Between a caulking gun's feed rod and the cartridge's plastic piston sits a disc that spreads up to 1.65 kN. The piston is hollow at the back, 43.5 mm across and 16 mm deep, and should be pushed near its edge so that it stays square. Measured forward from the rod's 7 mm shoulder, an M5 threaded tip stands out 10.5 mm and carries a lock nut 8 mm across flats and 6.2 mm high; neither may touch the piston. When the rod is drawn back, the disc's rear stops against a flat wall. It meets damp and stray sealant. 100,000 a year are required.

A flat disc would let the nut and the tip dig into the piston's middle, so I dish it. In 3 mm sheet with 8 mm of depth, its front rim stands 11 mm ahead of the shoulder, 0.5 mm beyond the rod's tip.

The rim is 40 mm across. That loads the piston near its edge and still leaves 1.75 mm all round inside its hollow.

The steel is S355, blanked, dished, pierced and zinc plated against the damp. The 5.3 mm hole leaves a ring of 16.4 mm² on the rod's shoulder: 1,650 / 16.4 = 100 MPa, well under the 355 MPa yield. The flat centre gives the nut its seat and is also what meets the wall on withdrawal. The shallow cone stiffens the disc, and its bends have a 6 mm inside radius, twice the thickness, so the sheet forms without cracking.

The model, in OpenSCAD:

```openscad
// Push disc.

$fn = 96;

DISC_R = 20;
DISC_T = 3;
DISC_DEPTH = 8;
DISC_FLAT = 7.5;
DISC_BRIM = 16.5;
DISC_BEND = 6;
DISC_HOLE = 5.3;

slope = atan2(DISC_DEPTH, DISC_BRIM - DISC_FLAT);
// the two radii of each bend
tight = DISC_BEND;
wide = DISC_BEND + DISC_T;
reach = (DISC_BEND + DISC_T / 2) * tan(slope / 2);

// Centres of the bends, as radius and height
flat_x = DISC_FLAT - reach;
flat_z = wide;
brim_x = DISC_BRIM + reach;
brim_z = DISC_DEPTH - tight;

// Points of an arc about [x, z], from angle a to angle b
function arc(x, z, r, a, b) =
    let (n = ceil($fn * abs(b - a) / 360))
    [for (i = [0:n]) let (t = a + (b - a) * i / n) [x + r * cos(t), z + r * sin(t)]];

// The section, revolved about Z
rotate_extrude()
    polygon(concat(
        // back
        [[DISC_HOLE / 2, 0]],
        arc(flat_x, flat_z, wide, -90, slope - 90),
        arc(brim_x, brim_z, tight, 90 + slope, 90),
        [[DISC_R, DISC_DEPTH]],
        // front
        [[DISC_R, DISC_DEPTH + DISC_T]],
        arc(brim_x, brim_z, wide, 90, 90 + slope),
        arc(flat_x, flat_z, tight, slope - 90, -90),
        [[DISC_HOLE / 2, DISC_T]]
    ));
```
